A robot's forearm harness, a braided bundle about 13 mm thick, passes through a thin aluminium tube and twists by ±160° at up to 450°/s. The tube's cut ends would saw through it. Each end needs a guard.

- Tube end: 18.3 mm outside, 16.5 mm bore, with 6 mm of length free to grip.
- At one end, three M3 cap screws with 5.5 mm heads stand round the tube on a 28 mm circle. This leaves a room 22.5 mm across.
- The tube is put through a 18.4 mm hole before the guards go on.
- The bundle must touch nothing but the guard where it enters, and connectors up to 15 mm across must pass.
- No screws or glue, as the guards are changed when worn.
- Dry, some dust.
- Two per robot, 800 a year.

Acetal slides well on braid and is soft enough not to cut it. It also springs, so a seat of 18.1 mm grips the 18.3 mm tube by its own 0.2 mm of interference and can be pulled off again.

A lighter grip would not last. Creep takes about half of it in time, and the gear round the tube can warm both by 40 °C, when acetal outgrows aluminium by 0.064 mm. A seat of 18.22 mm has 0.08 mm of grip, of which creep leaves 0.04 mm, so the warm guard would come loose and could slide off the cut end. Of the 0.2 mm here, creep leaves 0.1 mm and the warmth 0.036 mm. It still comes off, most easily when warm. The outside is turned to 21.8 mm, as it grows by nearly 0.2 mm on the tube and has to pass the screw heads.

The seat is 6 mm deep, and the tube's end meets a shoulder inside. Beyond that the bore is 16 mm, 0.25 mm a side smaller than the tube's, so the bundle rides on plastic and not on the metal edge. The mouth is rounded with a 2.5 mm radius, because the bundle leans on it as it twists.

Outside, the 21.8 mm becomes about 22 mm on the tube, which passes the screw heads by 0.25 mm and leaves 1.8 mm of wall round the grip. Both ends of the tube take the same part, 9.5 mm long. It is turned from rod; a mould would save little on so small a part.

The part in build123d (millimetres):

```python
"""J4 cable bush."""

from collections import namedtuple
from build123d import *

Hollow = namedtuple("Hollow", "size ring ring_t case case_t ring_pcd case_pcd count screw shaft bore reach boss tube_pcd passage grams")
H17 = Hollow(17, 80, 16, 62, 16, 72, 53, 8, 3, 25, 19, 30, 44, 28, 16.5, (345, 360, 155))


def revolved(points, place=Pos(), mode=Mode.ADD):
    """Turns the half section (r, z) about the z axis of the place; a third number rounds that corner."""
    with BuildSketch(Plane(place * Plane.XZ.location)) as section:
        Polygon(*(point[:2] for point in points), align=None)
        for r, z, blend in (point for point in points if len(point) > 2):
            fillet(section.vertices().sort_by_distance((r, z))[0], blend)
    revolve(section.sketch, Axis(place), mode=mode)


def stepped(steps, inside=False, edge=0.3):
    """The line (r, z) along steps (d, z0, z1) that follow each other upward, with its standing corners chamfered."""
    line, way = [], -1 if inside else 1
    for k, (d, z0, z1) in enumerate(steps):
        free = [not 0 <= n < len(steps) or way * (d - steps[n][0]) > 3 * edge for n in (k - 1, k + 1)]
        line += [(d / 2 - way * edge, z0), (d / 2, z0 + edge)] if free[0] else [(d / 2, z0)]
        line += [(d / 2, z1 - edge), (d / 2 - way * edge, z1)] if free[1] else [(d / 2, z1)]
    return line


Turned = namedtuple("Turned", "lines cuts", defaults=({},))
TUBE_PLAY = 0.7
BUSH_D, BUSH_GRIP, BUSH_BORE, BUSH_FLARE, BUSH_PRESS = 21.8, 6, 16, 2.5, 0.2  # the outside grows to about 22 on the tube
BUSH_L = BUSH_GRIP + BUSH_FLARE + 1
CABLE_BUSH = Turned((stepped([(BUSH_D, 0, BUSH_L)]),
                     [*stepped([(H17.bore - TUBE_PLAY - BUSH_PRESS, 0, BUSH_GRIP), (BUSH_BORE, BUSH_GRIP, BUSH_L)], True)[:-2],
                      (BUSH_BORE / 2, BUSH_L - BUSH_FLARE), (BUSH_BORE / 2 + BUSH_FLARE, BUSH_L)]))

outside, inside = CABLE_BUSH.lines
with BuildPart() as bush:
    revolved([*outside, (BUSH_BORE / 2, BUSH_L, BUSH_FLARE), *inside[-3::-1]])

result = bush.part
```
